The steering wheel of a simulator hangs on two horizontal arms, each welded to the top of an upright. This is the arm; one piece must serve left and right. 80 a year.

Datum: the point where the middle lines of arm and upright meet. The upright is tube, 31.75 mm wide and 44.45 deep, and comes from below at 71° to the arm. From the datum, along the arm:

- a 4.8 mm deck plate lies on top, with M6 screws on the middle line at 210 and 340 mm, and its turned-down lip at 375 mm;
- a speaker hangs outside on an M6 screw that crosses the arm at 140 mm, at mid-height;
- on the right arm, an M4 cable clip sits on the inner face at 105 mm, 5.5 mm above the middle.

A rider may put 500 N down on the wheel, 438 mm from the datum, shared by both arms.

Each arm is a cantilever with 250 N at 438 mm, or 110 N m at the corner. I use S235 tube with the upright's outside size, 31.75 x 44.45 mm, so that the two faces meet edge to edge. The stress is 110 N m / 4.8 cm³ = 23 MPa.

Strength would allow a thinner wall than 3.175 mm; the fastenings ask for it. The deck's screws go into countersunk rivet nuts, whose heads take 1.5 mm of the wall and leave 1.7 mm under them. The same wall gives the clip's M4 thread four and a half turns.

One end is sawn 54.5° off square, which halves the 71° corner. The other is square at 370 mm, just short of the deck's lip. The speaker's screw passes a 6.6 mm hole through both sides. Every arm gets the clip's thread, used only on the right, so there is one part to make.

The model, in CadQuery:

```python
"""Top arm. It runs along z from the datum, with its top toward +y and a right arm's inner face toward -x."""

import math
import cadquery as cq


def sin(degrees):
    return math.sin(math.radians(degrees))


def cos(degrees):
    return math.cos(math.radians(degrees))


WALL, TUBE_R = 3.175, 4.8  # frame tubes
CLEAR = {3: 3.4, 4: 4.5, 5: 5.5, 6: 6.6, 8: 9, 10: 10.5}  # ISO 273
RIVET_NUT = {6: (9, 12, 13.5, 6.5), 8: (11, 14, 15.5, 8)}  # countersunk, in the tubes' walls: body, head, length as set, thread
RAIL_H = 57.15
RAIL_Z = 175
RAIL_TOP = RAIL_Z + RAIL_H / 2
STRUT_W = 31.75
STRUT_H = 44.45
UPRIGHT_Y, UPRIGHT_LEAN, TOP_ARM_Z, TOP_ARM_END = 1385, 19, 655, 1170
UPRIGHT_L = (TOP_ARM_Z - RAIL_TOP) / cos(UPRIGHT_LEAN)
CORNER_Y = UPRIGHT_Y + UPRIGHT_L * sin(UPRIGHT_LEAN)
CORNER_MITRE = (90 + UPRIGHT_LEAN) / 2
WHEEL_DECK_BOLTS = (30, 160)  # from the arm's end
SPEAKER_Y = 1400
CLIP_TAB = 11
TOP_ARM_CLIP = 105


def box_tube(w, h, wall, r, length, start=0):
    """Rectangular tube along z."""
    plane = cq.Workplane("XY", origin=(0, 0, start))
    outer = plane.rect(w, h).extrude(length).edges("|Z").fillet(r)
    inner = plane.rect(w - 2 * wall, h - 2 * wall).extrude(length).edges("|Z").fillet(r - wall)
    return outer.cut(inner)


TOP_ARM_L = CORNER_Y - TOP_ARM_END
TOP_ARM_M6 = [(0, TOP_ARM_L - y) for y in WHEEL_DECK_BOLTS]

tube = box_tube(STRUT_W, STRUT_H, WALL, TUBE_R, TOP_ARM_L + STRUT_H, -STRUT_H)

# the mitre falls toward +y
drop = STRUT_H * sin(CORNER_MITRE) / cos(CORNER_MITRE)
tube = tube.cut(
    cq.Workplane("YZ")
    .polyline([(-STRUT_H, drop), (STRUT_H, -drop), (-STRUT_H, -drop)])
    .close()
    .extrude(STRUT_W, both=True)
)

# countersunk holes for rivet nuts, in the +y wall
body, head = RIVET_NUT[6][:2]
tube = (
    tube.copyWorkplane(cq.Workplane("ZX", origin=(0, STRUT_H / 2, 0)))
    .pushPoints([(z, x) for x, z in TOP_ARM_M6])
    .cskHole(body, head, 90, depth=WALL + 1)
)

# tapped hole in the side wall that faces the rider's right knee, then the speaker's bolt hole through both walls
side = cq.Workplane("ZY", origin=(-STRUT_W / 2, 0, 0))
tube = (
    tube.copyWorkplane(side)
    .pushPoints([(TOP_ARM_CLIP, CLIP_TAB / 2)])
    .hole(4, WALL + 1)
    .copyWorkplane(side)
    .pushPoints([(CORNER_Y - SPEAKER_Y, 0)])
    .hole(CLEAR[6])
)

result = tube
```
